- Conductor on the alumina plate of a thyristor power module. It takes current from a power terminal to the anode side of one chip.
- Datum: centre of the plate's top face, x across, y along. The plate is 14.4 x 52 x 0.63 mm and can carry metallised lands of any outline.
- Terminal foot, flat on the track: x -5.8 to -1.4, y 16.25 to 23.75.
- Chip pedestal, flat on the track: x -3.1 to 5.9, y 6 to 15. It passes 67 W down.
- Other conductors on this face end at y = 4, up to 1200 V away.
- Under the plate lies an earthed 0.3 mm copper foil, 1.2 mm inside every edge. It is soldered to an earthed copper baseplate, which reaches out past the plate all round. Test: 3000 V AC for one minute.
- Current: 79 A rms. Fault: 1.5 kA for 10 ms, or 11,250 A²s.
- Covered by silicone gel; several warm-ups a day.
- 100,000 a year.

The track must hold foot and pedestal on one piece of copper and keep its distance from the other conductors and the earthed foil and baseplate.

I blank it from 0.3 mm oxygen-free copper and braze it, bare, to a land of the same outline. The foil underneath is equally thick, so the two pull on the alumina alike as the braze cools.

It measures 12 x 19.8 mm. The width leaves 0.2 mm beside the foot and 0.1 mm beside the pedestal. Its near edge is at y = 5, which leaves 1 mm to the other conductors: 1.2 kV/mm in gel at 1200 V. The other edges stop 1.2 mm inside the plate. The way round to the foil is then 1.2 + 0.63 + 1.2 = 3.03 mm, but the baseplate is nearer: 1.2 + 0.63 + 0.3 = 2.13 mm through the gel, or 2.0 kV/mm at the test's 4.24 kV peak.

If all the fault current left through the foot's 4.4 mm end, 1.32 mm², then 11,250 / 1.32² = 6,460 A²s/mm⁴ would warm the copper by about 32 K from cold, or 45 K from 100 °C. Corners are rounded to 0.5 mm, which eases the field and the pull on the braze there.

The model, in build123d:

```python
"""Anode track."""

from build123d import *

CERAMIC_L = 52
CERAMIC_W = 14.4
FOIL_T = 0.3
MARGIN, TRACK_GAP, TRACK_R = 1.2, 1, 0.5  # all under gel
FOIL_X, FOIL_Y = CERAMIC_W / 2 - MARGIN, CERAMIC_L / 2 - MARGIN
ISLAND_Y = 4


def corners(x0, y0, x1, y1, r):
    return [(x0, y0, r), (x1, y0, r), (x1, y1, r), (x0, y1, r)]


ANODE_TRACK = corners(-FOIL_X, ISLAND_Y + TRACK_GAP, FOIL_X, FOIL_Y, TRACK_R)
outline = ANODE_TRACK
thickness = FOIL_T

with BuildPart() as piece:
    with BuildSketch() as shape:
        Polygon(*[(x, y) for x, y, _ in outline], align=None)
        for x, y, r in outline:
            if r:
                fillet(shape.vertices().sort_by_distance((x, y, 0))[0], r)
    extrude(amount=thickness)

result = piece.part
```
